Design one link of a toy's track. Forty-five make a loop and two loops a toy, so we need 4.5 million a year. They are joined by hand, and repairers must be able to open the loop without tools.

Take the loop's centre plane as datum. The drive sprocket has nine teeth for a 12.5 mm pitch. They are up to 3.4 mm thick and 11 wide, on a disc of 15.6 mm radius, and reach 19.7 mm radius. The other wheels have 20 and 15.5 mm radius. Each has two discs, from 6.2 to 8.7 mm either side of centre, with a deep groove between them. The hull is 12.8 mm inboard.

At stall the chain pulls with 8.2 N. It must grip carpet, and stay on when a turn drags it sideways.

Each link has a bar at one end and two hooks at the other, so the link is its own hinge and there are no loose pins. The bar's ends are 2.2 mm thick. They snap through a 1.55 mm mouth into a 2.35 mm bore. Polypropylene is tough enough to be opened and closed again.

At stall each hook carries 4.1 N. Its back is 1.3 mm thick and 2.5 wide, and the pull acts 1.8 mm from its middle. Bending and tension add up to about 12 MPa, well under the material's yield of some 30.

Beside the bar is a window of 4.3 x 11.8 mm for the sprocket's tooth. Flat runners reach 8.8 mm to each side and lie on the discs. A horn 3.5 mm high stands in the wheels' groove. It narrows from 11 to 8.6 mm, so a displaced chain finds its way back.

On the outside a cleat crosses the full 23 mm width, for grip.

The model, in build123d:

```python
"""Track link. Its bar lies on the Y axis, and its two hooks snap over the ends of the next link's bar. Z points away from the wheels."""

import math
from build123d import *

DRAFT = 1.0
SIDES = (-1, 1)  # left, right
UP = (0, 0, 1)
TRACK_WIDTH = 23.0
LINK_PITCH = 12.5
TREAD, KNUCKLE_R = 1.5, 2.5  # from a link's pins to the face that the wheels run on, and to the floor
LINK_WINDOW, WINDOW_Y, RUNNER_Y, KNUCKLE_Y, WING_X = 5.8, 5.9, 8.8, 9.0, 3.7
CLEAT_X, CLEAT_THICK, HORN_HEIGHT = 8.0, 1.8, 3.5
LINK_PIN_D, HOOK_BORE, HOOK_MOUTH = 2.2, 2.35, 1.55
HORN_Y = 5.5  # half the width of a link's guide horn, and of a sprocket's tooth
TIP_Y = 4.3  # both narrow to this at their tips, and lead the chain in when a turn drags it aside


def lean(height, angle=DRAFT):
    return abs(height) * math.tan(math.radians(angle))


def span(middle, size):
    return middle - size / 2, middle + size / 2


def both(half):
    return -half, half


def block(x, y, z, draft=DRAFT, corner=0.0, edge=0.0):
    """A drafted block: x by y at z[0], narrowing toward z[1]."""
    way = math.copysign(1, z[1] - z[0])
    with BuildPart() as part:
        with BuildSketch(Plane((sum(x) / 2, sum(y) / 2, z[0]), x_dir=(1, 0, 0), z_dir=(0, 0, way))):
            if corner:
                RectangleRounded(x[1] - x[0], y[1] - y[0], corner)
            else:
                Rectangle(x[1] - x[0], y[1] - y[0])
        extrude(amount=abs(z[1] - z[0]), taper=draft)
        if edge:
            fillet(part.faces().sort_by(Axis.Z)[-1 if way > 0 else 0].edges(), edge)
    return part.part


def post(at, d, length, way=UP, draft=0.0):
    """A round post, d across at its start; a negative draft widens it."""
    plane = Plane(at, z_dir=way)
    if draft:
        return Solid.make_cone(d / 2, d / 2 - lean(length, draft), length, plane)
    return Solid.make_cylinder(d / 2, length, plane)


def along_y(points, y):
    """An outline in x, z, drawn through y."""
    with BuildPart() as part:
        with BuildSketch(Plane.XZ.offset(-y[0])):
            Polygon(*points, align=None)
        extrude(amount=y[1] - y[0], dir=(0, 1, 0))
    return part.part


def along_x(points, x):
    """An outline in y, z, drawn through x."""
    with BuildPart() as part:
        with BuildSketch(Plane.YZ.offset(x[0])):
            Polygon(*points, align=None)
        extrude(amount=x[1] - x[0], dir=(1, 0, 0))
    return part.part


edge, end = TRACK_WIDTH / 2, LINK_PITCH - TREAD - 0.3
with BuildPart() as hook:
    with BuildSketch(Plane.XZ.offset(-KNUCKLE_Y)):
        with Locations((LINK_PITCH, 0)):
            Circle(KNUCKLE_R)
    extrude(amount=KNUCKLE_Y - edge)
    add(along_y([(WING_X, -1), (LINK_PITCH, -1), (LINK_PITCH, 1), (WING_X, 1)], (KNUCKLE_Y, edge)))
    add(post((LINK_PITCH, 0, 0), HOOK_BORE, edge + 1, (0, 1, 0)), mode=Mode.SUBTRACT)
    lips = [(HOOK_MOUTH / 2, 0), (HOOK_MOUTH / 2, -1.3), (HOOK_MOUTH / 2 + 0.8, -KNUCKLE_R - 0.2)]
    add(along_y([(LINK_PITCH + side * x, z) for side in SIDES for x, z in lips[::side]], (0, edge + 1)), mode=Mode.SUBTRACT)
foot, tip = -TREAD, -TREAD - HORN_HEIGHT
with BuildPart() as horn:
    add(block(span(CLEAT_X, CLEAT_THICK), both(edge), (foot, tip), 6))
    add(along_x([(-TIP_Y, tip), (TIP_Y, tip), (HORN_Y, foot), (-HORN_Y, foot)], (0, LINK_PITCH)), mode=Mode.INTERSECT)
with BuildPart() as link:
    add(block((0, end), both(RUNNER_Y), (-TREAD, 0.4), 0))
    add(block((WING_X, LINK_PITCH - KNUCKLE_R), both(KNUCKLE_Y), (-1, 0.4), 0))
    add(block((-1, LINK_WINDOW), both(WINDOW_Y), both(KNUCKLE_R), 0), mode=Mode.SUBTRACT)
    add(post((0, -RUNNER_Y, 0), 2 * TREAD, 2 * RUNNER_Y, (0, 1, 0)))
    add(post((0, -edge, 0), LINK_PIN_D, TRACK_WIDTH, (0, 1, 0)))
    add([hook.part, hook.part.mirror(Plane.XZ)])
    add(block(span(CLEAT_X, CLEAT_THICK), both(edge), (0, KNUCKLE_R), 5))
    add(horn.part)

result = link.part
```
